The mains and control box on the side of a cable reel needs a removable cover. The box measures 302 x 221 mm outside. From its centre, M3 threads lie at 0 and 126 mm to each side, 102 mm above and below, in lips along the long walls. Four more stand on posts 142 mm to each side, 58 mm above and below, as the short walls have no lips. An M4 earth stud must be pressed in 105 mm to the left and 8 below the centre, facing inward. Crews lean on the box and knock it in the van; it is kept out of the rain. 300 a year.

With threads all round, no side of the cover hangs free for more than about 126 mm, so it needs no folded rim to be stiff. A flat sheet is enough: 5052-H32, 1.52 mm thick, laser cut and powder coated dark.

It has the box's own outline, 302 x 221 mm, with corners of 3 mm, so no edge stands out to catch a sleeve or a strap. The ten holes for the M3 screws are 4 mm. The usual 3.4 mm would give 0.2 mm of play to every side, and the coating takes nearly half of that. This is too little for folded walls: the threads in the lips lie two bends from the box's floor, and at about 0.2 mm a bend they can be off by 0.4 mm. Holes of 4 mm leave about 0.4 mm under the paint, and the screws' 5.7 mm heads still cover them.

The hole for the earth stud is 4 mm. The stud goes in before the coating, and its flush head disappears under the paint. On the inside, its thread and the seat of the earth lead's terminal are masked, as paint there would cut the cover off from earth. The cover is metal that a hand touches next to mains parts, so it gets its own earth lead and doesn't rely on painted screw seats.

The part in build123d (millimetres):

```python
"""Box lid."""

from build123d import *

LID_HOLE = 4  # for M3: the folded lips can put their threads 0.4 off, and the coating takes some 0.1 of the play
T15 = 1.52
BOX_L = 302
BOX_H = 221
LIP_SCREWS = [(x, z) for x in (-126, 0, 126) for z in (-102, 102)]
LID_POSTS = [(x, z) for x in (-142, 142) for z in (-58, 58)]  # the brake's punch can't pass lips on the short walls, so posts carry these screws
LID_EARTH_AT = (-105, -8)
X, Y, Z = Vector(1, 0, 0), Vector(0, 1, 0), Vector(0, 0, 1)
CUT = Mode.SUBTRACT


def at(point, way=Z, x=None):
    """A place whose z axis points along way."""
    return Location(Plane(point, x_dir=x or (Y if abs(Vector(way).X) > 0.99 else X), z_dir=way))


def shape(*points):
    """A closed outline; a third number rounds that corner."""
    face = Face(Wire.make_polygon([p[:2] for p in points]))
    for p in points:
        if len(p) > 2:
            face = face.fillet_2d(p[2], [face.vertices().sort_by_distance(p[:2])[0]])
    return face if face.normal_at().Z > 0 else -face


def panel(sizes, grow=0):
    """A rounded rectangle (from, to, from, to, radius), grown all round."""
    u0, u1, v0, v1, r = sizes
    w, h, r = u1 - u0 + 2 * grow, v1 - v0 + 2 * grow, r + grow
    with BuildSketch() as s:
        with Locations(((u0 + u1) / 2, (v0 + v1) / 2)):
            if 2 * r >= min(w, h) - 1e-6:
                SlotOverall(max(w, h), min(w, h), rotation=0 if w > h else 90)
            else:
                RectangleRounded(w, h, r)
    return s.sketch.face()


def section(*points):
    """Half of a turned piece: (radius, z) all round."""
    return Plane.XZ * shape(*points)


def hole(*rows, point=False, lead=0):
    """A hole of rows (diameter, depth) below z = 0, flat or ending in the drill's point."""
    points, top = [(0, 0)], 0
    for d, depth in rows:
        points += [(d / 2 + lead, 0), (d / 2, -lead)] if lead and not top else [(d / 2, -top)]
        points.append((d / 2, -depth))
        top = depth
    return Solid.revolve(section(*points, (0, -top - 0.3 * d * point)), 360, Axis.Z)


def sink(tool, way, points):
    """Cuts that hole at each point of a face that looks along way."""
    add([at(p, way) * tool for p in points], mode=CUT)


def through(d, points, depth=30):
    sink(hole((d, depth + 1)), Z, [(x, y, depth) for x, y in points])


with BuildPart() as p:
    extrude(panel((-BOX_L / 2, BOX_L / 2, -BOX_H / 2, BOX_H / 2, 3)), T15)
    through(LID_HOLE, LIP_SCREWS + LID_POSTS)
    through(4, [LID_EARTH_AT])  # for the earth stud, whose flush head is painted over; inside, its thread and the terminal's seat are masked

result = p.part
```
